Three of these tie a robot's two side beams together and carry two table guides. Measure from the middle of the bar's top, x along it.

- The side beams' top flanges are 8 mm thick with edges 566 mm apart; the webs behind them are 626 mm apart. The bar's top lies level with the flanges.
- M6 screws come down through the flanges at x ±298, y ±10.
- Each guide bed is centred at x ±127, over a 3 mm deck. M4 screws enter at x ±90 and ±164. On two of the three bars, a 4 × 12 mm dowel at ±127 also passes the deck and the bed's 3 mm floor.
- Cable clips hang below at x ±260, on M4 screws.
- Leads cross 29 mm below the top.
- Load: 120 N at each guide, both at once.
- Indoors; 900 a year.

This is a plain beam with holes, so it starts as 40 × 20 mm flat bar, sawn to 625 mm. Each end is milled down 8 mm to go under the flange. The shoulders are 565.9 mm apart, 0.1 mm less than the gap, so the bar also squares the frame.

Two loads of 120 N, each 171 mm from its screws, bend it with 20.5 N m. Even with an M4 hole in the section that is under 10 MPa. Stiffness matters more: the bar sags about 0.35 mm under the guides if nothing shares the load. A deeper bar would sag less but come near the leads.

The M6 threads run through the 12 mm left at the ends. The dowels are pressed 6 mm deep into 3.98 mm holes, which leaves 6 mm for deck and bed. All three bars get these holes, so they stay one part. The M4 holes for the beds are blind, threaded 11 mm deep. Anodised.

CAD program (CadQuery, mm):

```python
"""Cross bar."""

import cadquery as cq

PITCH = {3: 0.5, 4: 0.7, 5: 0.8, 6: 1.0, 8: 1.25}  # ISO 261, coarse
DOWEL_L = 12
DOWEL_TIGHT = 3.98
DOWEL_PILOT = 3.8
LEAD_IN = 0.4  # chamfer at the mouth of a fit
BOTH = (-1, 1)
BASE_W = 650
DECK_T = 3
SIDE_T = 4
INNER = BASE_W / 2 - SIDE_T
CHANNEL_W = 38
CHANNEL_T = 8
BAR_W, BAR_H, BAR_L = 40, 20, 625  # the frame's cross bars
BAR_STEP = BAR_L / 2 - (INNER - CHANNEL_W) + 0.05  # their shoulders fit between the side beams
BAR_YS = (70, 270, 470)
FRAME_SCREWS = [(s * 298, y + k * 10) for s in BOTH for y in BAR_YS for k in BOTH]
LOOM_CLIP_X = 260
BED_FLOOR = 3
Y_SPACING = 254
Y_MIDDLE = 300
BED_SCREWS = [(y - Y_MIDDLE, s * 37) for y in BAR_YS for s in BOTH]


def blind_thread(body, face, points, m, depth):
    body = body.faces(face).workplane().pushPoints(points).hole(m, depth)
    return body.faces(face).workplane().pushPoints(points).hole(m - PITCH[m], depth + 3 * PITCH[m])


def blind_dowel_hole(body, face, points, depth):
    body = (
        body.faces(face).workplane().pushPoints(points)
        .cskHole(DOWEL_TIGHT, DOWEL_TIGHT + 2 * LEAD_IN, 90, depth)
    )
    return body.faces(face).workplane().pushPoints(points).hole(DOWEL_PILOT, depth + 1)


def pair(at, span):
    return [(at[0] + s * span / 2, at[1]) for s in BOTH]


bar = (
    cq.Workplane("XY", origin=(0, 0, -BAR_H))
    .box(BAR_L, BAR_W, BAR_H, centered=(True, True, False))
    .faces(">Z").workplane()
    .pushPoints(pair((0, 0), BAR_L - BAR_STEP))
    .rect(BAR_STEP, BAR_W)
    .cutBlind(-CHANNEL_T)
    .faces(">Z").workplane()
    .pushPoints([(x, y - BAR_YS[0]) for x, y in FRAME_SCREWS if abs(y - BAR_YS[0]) < BAR_W])
    .hole(6)
)
bar = blind_thread(bar, ">Z", [(s * Y_SPACING / 2 + v, 0) for s in BOTH for _, v in BED_SCREWS[:2]], 4, 11)
bar = blind_dowel_hole(bar, ">Z", pair((0, 0), Y_SPACING), DOWEL_L - BED_FLOOR - DECK_T)
bar = blind_thread(bar, "<Z", pair((0, 0), 2 * LOOM_CLIP_X), 4, 9)

result = bar
```
